Background: at each end of its travel a heavy gantry runs into two hydraulic shock absorbers. Each absorber needs a fixed holder on the machine's 10 mm steel deck.

Requirements:

- The absorber has an M33 x 1.5 threaded body, and its axis lies 27 mm above the deck, along the travel.
- A round M33 nut, 40 mm across and 6.5 mm thick, sits on the face toward the gantry and passes the thrust on. A second nut locks the body from behind.
- Mean force is 5 kN over the stroke; allow 7 kN at the peak.
- Measured from the axis, a steel bar stands 27 mm away on one side and a sheet cover 31 mm away on the other. The cover's underside is 59 mm above the deck.
- The holder is never removed. 80 a year.

The force pushes a small upright away from the gantry, so bending at the deck decides the thickness.

I use a laser-cut plate of S235, 15 mm thick, 48 mm wide and 55 mm high, welded to the deck on its lower edge. At the peak, 7,000 N x 27 mm over 48 x 15² / 6 = 1,800 mm³ gives 105 MPa at the foot, under half the yield stress.

The hole is 34 mm, a clearance hole for the M33 body. The thread is in the nut welded to the front face. The gantry's push presses that nut against the plate, so its weld holds the nut in place and doesn't carry the blow.

The plate keeps 3 mm from the bar, 7 mm from the cover's side and 4 mm from its roof. The two upper corners are rounded to 8 mm.

The part in build123d (millimetres):

```python
"""Absorber post."""

from build123d import *

FORE = Vector(1, 0, 0)
HANG = (Align.CENTER, Align.CENTER, Align.MAX)
ABSORBER_M = 33
ABSORBER_POST = (15, 48, 55)
ABSORBER_Z = 27
HOLES = []  # the hole table of the piece in hand


def aim(point, way):
    """The place at a point whose -z runs along way."""
    return Plane(Vector(point), z_dir=-Vector(way)).location


def pegs(points, way, d, length, mode=Mode.ADD):
    with Locations(*[aim(p, way) for p in points]):
        Cylinder(d / 2, length, align=HANG, mode=mode)


def shape(corners):
    """A face through corners (x, y) or (x, y, radius)."""
    with BuildSketch() as face:
        Polygon(*[c[:2] for c in corners], align=None)
        for x, y, radius in (c for c in corners if len(c) > 2):
            fillet(face.vertices().sort_by_distance((x, y, 0))[0], radius)
    return face.sketch


def prism(plane, corners, depth, mode=Mode.ADD):
    extrude(plane * shape(corners), amount=depth, dir=plane.z_dir, mode=mode)


def holes(points, way, d, depth, kind="drill", **more):
    pegs(points, way, d, depth, Mode.SUBTRACT)
    HOLES.extend(dict(kind=kind, at=Vector(p), way=Vector(way), d=d, depth=depth, **more) for p in points)


t, w, h = ABSORBER_POST
with BuildPart() as post:
    prism(Plane.YZ, [(-w / 2, 0), (w / 2, 0), (w / 2, h, 8), (-w / 2, h, 8)], t)
    holes([(0, 0, ABSORBER_Z)], FORE, ABSORBER_M + 1, t)

result = post.part
```
